At three joints of each gripper finger, a link swings on a pin that stands out from one side of a metal block. The block is 10 mm wide with a 5 mm bore through it; from the block's middle, the link's bronze bush, also bored 5 mm, reaches from 5.1 to 9.5 mm, and at one joint a wall lies 12.3 mm away. The pin must stay fast in the block and keep the link on, yet allow the link to be removed for service. The worst joint loads it with 350 N across the link's middle, at 7.5 mm. With nine in a gripper, 3,600 are needed a year, for a million slow swings in dry air.

The pin is held at one end only, so it works as a short cantilever and wears against bronze. I turn it from 420 stainless, which can be hardened and then ground.

The part in the block is 5.03 mm, a press fit in the 5 mm bore. The part under the link is 4.97 mm and runs free. The change is a taper over the last millimetre inside the block, so the tight part never reaches the bush. That puts the support 3.5 mm from the load: 350 × 3.5 / 12.1 mm³ gives about 100 MPa, low for hardened steel.

An E-clip in a 4 mm groove keeps the link on and pulls off for service. The groove starts at 9.6 mm, 0.1 mm past the bush. With another 0.1 mm at the block and 0.05 mm between the 0.7 mm clip and its groove, the link has 0.25 mm of play. The pin ends at 11.6 mm, 0.7 mm short of the wall. Both ends have a 0.3 mm chamfer.

CAD program (FreeCAD, mm):

```python
"""Stub pin."""

import FreeCAD as App
import Part
from FreeCAD import Vector

LEAD_IN = 0.3
PIN_D = 5
PIN_RUN = 0.03
PRESS = 0.03
SHANK_D = PIN_D - PIN_RUN
EYE_T = 4
EYE_W = 5.5
PLAY = 0.1
TAIL_W = 5
CLIP_GROOVE = 4
GROOVE_W = 0.75
PIN_END = 2.1


def turned(*outline):
    """A round piece about z from its outline: (diameter, z), or (diameter, z, chamfer)."""
    corners = [Vector(p[0] / 2, 0, p[1]) for p in outline]
    points = []
    for i, p in enumerate(outline):
        if len(p) == 3:
            for neighbour in (corners[i - 1], corners[(i + 1) % len(corners)]):
                points.append(corners[i] + (neighbour - corners[i]).normalize() * p[2])
        else:
            points.append(corners[i])
    section = Part.Face(Part.makePolygon(points + [points[0]]))
    return section.revolve(Vector(0, 0, 0), Vector(0, 0, 1), 360)


def clip_end(z, way):
    """The outline of a pin's end beyond the face at z: a groove for an E-clip, and a chamfer."""
    steps = [(SHANK_D, PLAY), (CLIP_GROOVE, PLAY), (CLIP_GROOVE, PLAY + GROOVE_W), (SHANK_D, PLAY + GROOVE_W), (SHANK_D, PIN_END, LEAD_IN), (0, PIN_END)]
    return [(p[0], z + way * p[1], *p[2:]) for p in steps][::way]


result = turned((0, -TAIL_W), (PIN_D + PRESS, -TAIL_W, LEAD_IN), (PIN_D + PRESS, TAIL_W - 1), (SHANK_D, TAIL_W), *clip_end(EYE_W + EYE_T, 1))
Part.show(result)
```
